Front half of a toy puppy's nodding head. Places are (left, up, forward) from the middle of the nod axis; the rear half joins at forward 0 with a 0.7 mm lip.
- Neck: 19 mm post, 5 mm trunnions to 11.9 each side; nod ±8°, stopped on the post. 25 N down on the nose.
- Centring spring: 5 mm across, end at (0, 8, 5), round a 1.8 mm upright plate reaching 7 forward.
- Switch: button top (11.5, 12.7, 8.5), pressed 1.4 with the nose fully up.
- Eyes: 21.5 mm rings at (±16.5, 26.5, 16), facing 48° outward, 6.5° up, flanged behind a 1.5 mm wall; retainer on screws at (0, 23.5) and (0, 32), seat 17.5 forward.
- Nose: 13 × 9, seat (0, 18.5, 34), 4 mm spigot 1.5 long, screwed from behind.
- Ear roots: 20 × 2.4 across the seam, 26.5 up, from 17.2 out.
- Rear screws: (±20, 8.5), (0, 44), seats 7 forward.
- Microphone at (-10.5, 13); 100,000 a year.

This is the face that sells the toy, so it is ABS from a polished mould, with a 1.5 mm wall and everything else behind it. Skull, jaw and muzzle run into one skin, with a shallow socket sunk round each eye.

Thick ribs would show as sink marks. The ribs for trunnions, spring and switch are therefore blades, 0.9 mm at the edge, and the screw bosses are 4 mm with pilots down to the wall. That alone isn't thin enough: with 0.5° of draft a side the blades reach 1.2 to 1.35 mm at the skin, 80 to 90% of its wall, where a polished face bears about 60%, and the bosses' own walls reach 1.45 mm. Each blade and each boss therefore has a groove 0.4 mm deep in the wall round its foot. That leaves 1.1 mm of wall beside a blade, and the thickest spot under a 1.35 mm one that stands square to the skin is 1.1 + 1.35² / (4 × 1.1) = 1.5 mm, no more than the skin; on a plain wall it would be 1.8 mm. Under a square boss it is 1.1 + 1.45² / (4 × 1.1) = 1.6 mm, as much as a 60% rib makes on a plain wall: 1.5 + 0.9² / (4 × 1.5) = 1.6 mm. Where the skin slants, it is more. The trunnion blades meet it about 30° off square, which makes 1.1 + (1.35 / cos 30°)² / (4 × 1.1) = 1.65 mm, still about as much as that rib. The bosses on the cheeks, on the forehead and just above the nose meet it 50 to 57° off square, and the largest ball that fits under them is about 1.9 mm, against 2.2 mm without the grooves. Faint marks may remain over these four: look for them on the first mouldings, and hold the pressure longer if they show. Along the chin the grooves run right out into the lip's step, since one that ended short of the seam could lock the core. Thinner blades are no way out: they carry the trunnions, and at up to 26 mm deep they need their 0.5° to leave the mould. Half of each trunnion bearing is cut in this shell; the rear half closes it.

The eye holes slant by 48°, but the mould halves can meet on a ramp inside each hole, so no slides are needed. A round-ended finger presses the button as the nose comes fully up, where the rear half's rim stops on the neck; this shell's rim stops the nod with the nose down. The nose sits in a pocket with a cup for its spigot, so a push doesn't rest on the screw. A mouth slot, 1.2 mm high, lets sound in to the microphone.

The part in CadQuery (millimetres):

```python
"""Face shell."""

import cadquery as cq
from math import asin, cos, dist, erfc, exp, hypot, log, pi, radians, sin, sqrt, tan

WALL = 1.5  # the head's skin
DRAFT = 1.5  # skins, and openings at a seam
RIB_DRAFT = 0.7
LIP_H, LIP_W = 0.7, 0.65  # stepped joint of two shells
SCREW_D, PILOT, SCREW_HOLE = 2, 1.6, 2.3  # tapping screws
BOSS_D = 4.2
WELL_D = 6.4
NOD = 8
SKULL = ((21.5, 0), (29, 30, 27.5), 2.15)
JAW = ((9, 14.5), (19, 15, 17), 2)
MUZZLE = ((17, 27.5), (11, 9, 10), 1.9)
BLEND = 3
EYE_AT, EYE_YAW, EYE_RISE = (16.5, 26.5, 16), 48, 6.5
SOCKET_R, SOCKET_BLEND = 15.5, 3.2
IRIS_D = 21.5
NOSE, NOSE_SEAT = [(14, 0, 0), (16, 4.2, 3.8), (19.5, 6.5, 5), (21.5, 5.3, 3.8), (23, 0, 0)], 34
NOSE_UP = 18.5
NOSE_SPIGOT = 1.5  # its boss reaches into a cup of the face
MOUTH_UP, MOUTH_W, MOUTH_H = 10.5, 6, 1.2
EAR_ROOT_UP, EAR_ROOT_W, EAR_ROOT_T, EAR_ROOT_END = 26.5, 20, 2.4, 17.2
EAR_SLOT_DEPTH = EAR_ROOT_T / 2 + 0.2
RUN = 0.15
NECK_D = 19
TRUNNION_D, TRUNNION_RIB = 5, (10.3, 11.2)
MAST_T = 1.8
MAST_HALF = 7
NOD_SPRING = {"wire": 0.35, "outer": 5, "active_coils": 6, "free_length": 14.5, "fitted_length": 10}
NOD_SPRING_UP, FORK_W = 8, 7
BLADE, BLADE_DRAFT = 0.9, 0.5  # ribs behind the polished head: thickness at the free edge, draft a side
GROOVE, GROOVE_W = 0.4, 0.6  # in the wall round the feet of blades and bosses, so that the face doesn't sink: depth, least width
BOARD_T = 1
BOARD_BACK = 1
BUTTON_AT = (11.5, 12.7)
BUTTON_H = 6.5
FINGER_D = 2.4
BUTTON_PRESS = 1.4
HEAD_SCREWS, HEAD_BOSS_END = [(20, 8.5), (-20, 8.5), (0, 44)], 7  # from behind; their wells reach past the seam to short bosses of the face
RETAINER_SCREWS = (23.5, 32)
RETAINER_SEAT = 17.5


def slope(angle):
    return tan(radians(angle))


def rod(at, d, z0, z1, draft=RIB_DRAFT):
    """A round boss or hole, d across at z0, that widens toward z1."""
    start, way, length = cq.Vector(*at, z0), cq.Vector(0, 0, z1 - z0), abs(z1 - z0)
    if draft:
        return cq.Solid.makeCone(d / 2, d / 2 + length * slope(draft), length, start, way)
    return cq.Solid.makeCylinder(d / 2, length, start, way)


def rib(xs, ys, z0, z1, draft=RIB_DRAFT):
    """A rectangular rib or pocket, xs by ys at z0, that widens toward z1."""
    (x0, x1), (y0, y1), g = sorted(xs), sorted(ys), abs(z1 - z0) * slope(draft)
    ends = [
        cq.Wire.makePolygon([cq.Vector(x0 - e, y0 - e, z), cq.Vector(x1 + e, y0 - e, z), cq.Vector(x1 + e, y1 + e, z), cq.Vector(x0 - e, y1 + e, z)], close=True)
        for e, z in ((0, z0), (g, z1))
    ]
    return cq.Solid.makeLoft(ends, True)


def about(middle, size):
    return middle - size / 2, middle + size / 2


def lead_in(at, d, z, way, size=0.3):
    """The chamfer at the mouth of a hole that runs from z along way."""
    return rod(at, d - 0.2, z + way * (size + 0.1), z - way * 0.1, 45)


def screw_boss(at, mouth, root):
    """A tapping screw's boss whose pilot runs down to the wall."""
    taper = 2 * (root - mouth) * slope(BLADE_DRAFT)
    boss = rod(at, 2 * SCREW_D, mouth, root, BLADE_DRAFT)
    return boss.cut(rod(at, PILOT - taper, root, mouth, BLADE_DRAFT)).cut(lead_in(at, PILOT, mouth, 1))


def pairwise(values):
    values = list(values)
    return list(zip(values, values[1:]))


def curve(xs, ys):
    """The fair curve through the given values, as a function."""
    steps = [b - a for a, b in pairwise(xs)]
    rises = [(b - a) / h for (a, b), h in zip(pairwise(ys), steps)]
    bends = [0.0] * len(xs)
    for _ in range(30):
        for i in range(1, len(steps)):
            bends[i] = (6 * (rises[i] - rises[i - 1]) - steps[i - 1] * bends[i - 1] - steps[i] * bends[i + 1]) / (2 * (steps[i - 1] + steps[i]))

    def at(x):
        i = min(max(sum(v <= x for v in xs) - 1, 0), len(steps) - 1)
        t = (x - xs[i]) / steps[i]
        return ys[i] + t * steps[i] * rises[i] + steps[i] ** 2 / 6 * (((1 - t) ** 3 - (1 - t)) * bends[i] + (t ** 3 - t) * bends[i + 1])
    return at


def profile(rows):
    """Rows (along, low, crest, high, depth) as a function of the first; the first and last are round tips."""
    along, low, crest, high, depth = zip(*rows)
    middle = curve(along, crest)
    squares = [curve(along, [(a - b) ** 2 for a, b in zip(*pair)]) for pair in ((crest, low), (high, crest), (depth, [0] * len(rows)))]

    def at(s):
        below, over, deep = (sqrt(max(square(s), 0)) for square in squares)
        return s, middle(s) - below, middle(s), middle(s) + over, deep
    return at


def arch(row, full):
    """One section, as (across, depth) from the high edge over the crest to the low edge. full: 2 an ellipse, 3 nearly square."""
    _, low, crest, high, depth = row
    lean, points = min(slope(DRAFT) * abs(depth), 0.2 * (high - low)), []
    for k in range(25):
        c, h = cos(k * pi / 24), sin(k * pi / 24) * (0 < k < 24)
        size = (abs(c) ** full + h ** full) ** (1 / full)
        c, h = c / size, h / size
        points.append((crest + c * ((high - crest if c > 0 else crest - low) - lean * h), depth * h))
    return points


def tip_wire(point):
    """A section shrunk to a point: the edge at the apex of a cone."""
    cone = cq.Solid.makeCone(1, 0, 1, point - cq.Vector(0, 0, 1), cq.Vector(0, 0, 1), 90)
    side = [face for face in cone.Faces() if face.geomType() == "CONE"][0]
    return cq.Wire.assembleEdges([edge for edge in side.outerWire() if len(edge.Vertices()) == 1])


def lofted(sections):
    """A fair skin over sections of points, from tip to tip, shut by a flat face."""
    wires = [
        cq.Wire.assembleEdges([cq.Edge.makeSpline(list(points), parameters=[float(k) for k in range(len(points))])])
        for points in sections[1:-1]
    ]
    skin = cq.Solid.makeLoft([tip_wire(sections[0][0]), *wires, tip_wire(sections[-1][0])]).Faces()[0]
    flat = cq.Face.makeFromWires(cq.Wire.assembleEdges([edge for edge in skin.Edges() if edge.Length() > 0.01]))
    return cq.Solid.makeSolid(cq.Shell.makeShell([skin, flat]))


def body(rows, full, place):
    """A smooth half body through rows, flat side down."""
    at = profile(rows)
    middle, half = (rows[0][0] + rows[-1][0]) / 2, (rows[-1][0] - rows[0][0]) / 2

    def section(turn):
        row = at(middle - half * cos(turn))
        return [place(row[0] + slope(DRAFT) * abs(depth) * cos(turn), across, depth) for across, depth in arch(row, full)]
    turns = [k * pi / 150 for k in range(151)]
    run = [0]
    for a, b in pairwise(map(section, turns)):
        run.append(run[-1] + sum((q - p).Length for p, q in zip(a, b)))
    even = curve(run, turns)
    tips = [[place(row[0], row[2], 0)] for row in (rows[0], rows[-1])]
    return lofted([tips[0], *(section(even(run[-1] * k / 30)) for k in range(1, 30)), tips[1]])


def rim(half, out):
    """The outline of a half body on its parting face, moved outward."""
    wire = [face for face in half.Faces() if face.geomType() == "PLANE"][0].outerWire()
    spots, middle = [wire.positionAt(k / 90) for k in range(90)], wire.Center()
    ways = [(after - before).normalized() for before, after in zip(spots[-1:] + spots, spots[1:] + spots[:1])]
    turn = 1 if (spots[0] - middle).cross(ways[0]).z > 0 else -1
    points = [p + cq.Vector(t.y, -t.x, 0) * (out * turn) for p, t in zip(spots, ways)]
    return cq.Wire.assembleEdges([cq.Edge.makeSpline(points, periodic=True)])


def rebate(room):
    """The step in this shell's rim that takes the rear half's tongue."""
    step = cq.Solid.extrudeLinear(rim(room, LIP_W + 0.05), [rim(room, -0.5)], cq.Vector(0, 0, LIP_H + 1.1))
    return step.translate(cq.Vector(0, 0, -1))


def nose_body():
    return body([(up, -half, 0, half, high) for up, half, high in NOSE], 2.4, lambda up, x, depth: cq.Vector(x, up - NOSE_UP, depth))


EYE_WAY = (sin(radians(EYE_YAW)) * cos(radians(EYE_RISE)), sin(radians(EYE_RISE)), cos(radians(EYE_YAW)) * cos(radians(EYE_RISE)))


def ease(t):
    t = min(max(t, 0), 1)
    return t * t * (3 - 2 * t)


def off_head(x, y, z):
    """How far a point lies outside the head: skull, jaw and muzzle, with a flat socket sunk for each eye."""
    x, total = abs(x), 0
    for (up, forward), radii, full in (SKULL, JAW, MUZZLE):
        offset = (x, y - up, z - forward)
        total += exp(-hypot(*offset) * (1 - sum(abs(v / r) ** full for v, r in zip(offset, radii)) ** (-1 / full)) / BLEND)
    skin = -BLEND * log(total) + z * slope(DRAFT + 0.5)
    over = sum((p - e) * n for p, e, n in zip((x, y, z), EYE_AT, EYE_WAY))
    aside = sqrt(max(dist((x, y, z), EYE_AT) ** 2 - over ** 2, 0))
    return skin + (over - skin) * erfc((aside - SOCKET_R) / SOCKET_BLEND) / 2 * ease(z / 4)


def head_sections():
    """Points of the skin and their outward normals, in fans from the throat to the crown."""
    count, sections = 48, []
    for i in range(count + 1):
        rise, section = i * pi / count, []
        for k in range(count + 1):
            turn, out, reach = k * pi / count, sin(rise) * (0 < i < count), 30
            ray = (out * cos(turn), -cos(rise), out * sin(turn) * (0 < k < count))
            for _ in range(30):
                point = (ray[0] * reach, SKULL[0][0] + ray[1] * reach, ray[2] * reach)
                miss = off_head(*point)
                reach -= 0.8 * miss
                if abs(miss) < 1e-4:
                    break
            normal = [off_head(*(p + 0.001 * (j == n) for n, p in enumerate(point))) - miss for j in range(3)]
            section.append((cq.Vector(*point), cq.Vector(normal[0] * bool(out), normal[1], normal[2] * bool(ray[2])).normalized()))
        sections.append(section)
    return sections


HEAD = head_sections()


def faired(points):
    return [points[0], *((a + b * 2 + c) * 0.25 for a, b, c in zip(points, points[1:], points[2:])), points[-1]]


def head_body(wall=0.0):
    grid = [[point - normal * wall for point, normal in section] for section in HEAD]
    grid = list(zip(*map(faired, zip(*map(faired, grid)))))  # fair the cheeks both ways
    return lofted([list(section) for section in grid])


def head_openings():
    """The neck's way, whose rim stops the nod, and the slots of the ear roots: the openings that cross the seam."""
    throat = (
        cq.Workplane("XZ")
        .transformed(rotate=(-NOD, 0, 0))
        .transformed(offset=(0, -2, 2))
        .slot2D(NECK_D + 4, NECK_D + 0.8, 90)
        .extrude(10)
    )
    slots = [rib((side * (EAR_ROOT_END + 3), side * 35), about(EAR_ROOT_UP, EAR_ROOT_W + 0.5), EAR_SLOT_DEPTH, -2, 0) for side in (1, -1)]
    return cq.Compound.makeCompound([throat.val(), *slots])


def finger_end(top):
    """Where the middle of a finger's round end stands, so that it has pressed its button at the end of the nod."""
    lean = radians(NOD)
    reach = top - BUTTON_PRESS + FINGER_D / 2
    return BUTTON_AT[1] * cos(lean) - reach * sin(lean), reach * cos(lean) + BUTTON_AT[1] * sin(lean)


def head_fittings():
    """What the head shell carries: trunnion ribs, the fork on the centring spring, a finger for one button."""
    notch = MAST_HALF + NOD_SPRING_UP * slope(NOD) + 0.7
    up, end = finger_end(BOARD_BACK + BOARD_T + BUTTON_H)
    ribs = [rib((side * TRUNNION_RIB[0], side * TRUNNION_RIB[1]), (-12, TRUNNION_D / 2 + 1.8), 0, 36, BLADE_DRAFT) for side in (1, -1)]
    tip = cq.Solid.makeCylinder(FINGER_D / 2, BLADE, cq.Vector(BUTTON_AT[0] - BLADE / 2, up, end), cq.Vector(1, 0, 0))
    return (
        cq.Workplane(obj=cq.Compound.makeCompound(ribs))
        .union(rib(about(0, FORK_W), about(NOD_SPRING_UP, BLADE), NOD_SPRING["fitted_length"] / 2, 38, BLADE_DRAFT))
        .cut(rib(about(0, MAST_T + 0.6), about(NOD_SPRING_UP, 4), notch, 0))
        .union(rib(about(BUTTON_AT[0], BLADE), about(up, FINGER_D), end, 36, BLADE_DRAFT))
        .union(tip)
    )


def grooved_feet():
    """Columns round the blades and bosses, in which the wall is grooved; they widen toward the seam, so that the core can draw."""
    more, ends = 2 * GROOVE_W + 0.5, (40, LIP_H / 2, BLADE_DRAFT)  # draft adds up to 0.5 to a foot; the columns end within the lip's step
    finger_up, _ = finger_end(BOARD_BACK + BOARD_T + BUTTON_H)
    return [*(rib(about(side * sum(TRUNNION_RIB) / 2, BLADE + more), (-12, TRUNNION_D / 2 + 1.8 + more / 2), *ends) for side in (1, -1)),
            rib(about(0, FORK_W + more), about(NOD_SPRING_UP, BLADE + more), *ends),
            rib(about(BUTTON_AT[0], BLADE + more), about(finger_up, FINGER_D + more), *ends),
            *(rod(at, 2 * SCREW_D + more, *ends) for at in [*HEAD_SCREWS, *((0, up) for up in RETAINER_SCREWS)])]


def trunnion_seat():
    half = TRUNNION_RIB[1] + 1
    return cq.Solid.makeCylinder((TRUNNION_D + RUN) / 2, 2 * half, cq.Vector(-half, 0, 0), cq.Vector(1, 0, 0))


def eye_hole(side, depth=3):
    at, way = (cq.Vector(side * v[0], v[1], v[2]) for v in (EYE_AT, EYE_WAY))
    return cq.Solid.makeCylinder((IRIS_D + 0.1) / 2, 2 * depth, at - way * depth, way)


def nose_pocket():
    seat = cq.Solid.extrudeLinear(rim(nose_body(), 0.1), [], cq.Vector(0, 0, 6))
    pocket = seat.fuse(rod((0, 0), BOSS_D, -NOSE_SPIGOT, 1, 0))
    return pocket.translate(cq.Vector(0, NOSE_UP, NOSE_SEAT))


def mouth():
    """The mouth, a smile through which the microphone hears."""
    rise, h = 0.6, MOUTH_H / 2
    bend = (MOUTH_W ** 2 / 4 + rise ** 2) / (2 * rise)
    turn = asin(MOUTH_W / 2 / bend)

    def spot(angle, r):
        return r * sin(angle), MOUTH_UP + bend - r * cos(angle)
    end_x, end_y = spot(turn, bend)
    tip_x, tip_y = end_x + h * cos(turn), end_y + h * sin(turn)
    return (
        cq.Workplane("XY", origin=(0, 0, 28))
        .moveTo(*spot(-turn, bend + h))
        .threePointArc(spot(0, bend + h), spot(turn, bend + h))
        .threePointArc((tip_x, tip_y), spot(turn, bend - h))
        .threePointArc(spot(0, bend - h), spot(-turn, bend - h))
        .threePointArc((-tip_x, tip_y), spot(-turn, bend + h))
        .close()
        .extrude(12)
    )


room = head_body(WALL)
grooved = head_body(WALL - GROOVE)
hollow = cq.Workplane(obj=room)
for foot in grooved_feet():
    hollow = hollow.union(cq.Workplane(obj=grooved.intersect(foot)))
hollow = (
    hollow.cut(head_fittings())
    .cut(cq.Compound.makeCompound([screw_boss(at, HEAD_BOSS_END, 30) for at in HEAD_SCREWS]))
    .cut(cq.Compound.makeCompound([screw_boss((0, up), RETAINER_SEAT, 38) for up in RETAINER_SCREWS]))
    .cut(rib(about(0, 24), about(NOSE_UP, 18), NOSE_SEAT - WALL, 40, 0))
    .cut(rod((0, NOSE_UP), WELL_D, NOSE_SEAT - NOSE_SPIGOT - WALL, 40, 0))
)

result = (
    cq.Workplane(obj=head_body())
    .cut(hollow)
    .cut(rebate(room))
    .cut(head_openings())
    .cut(trunnion_seat())
    .cut(cq.Compound.makeCompound([eye_hole(side) for side in (1, -1)]))
    .cut(cq.Workplane(obj=nose_pocket()))
    .cut(rod((0, NOSE_UP), SCREW_HOLE, NOSE_SEAT - 4, NOSE_SEAT + 1, 0))
    .cut(mouth())
)
```
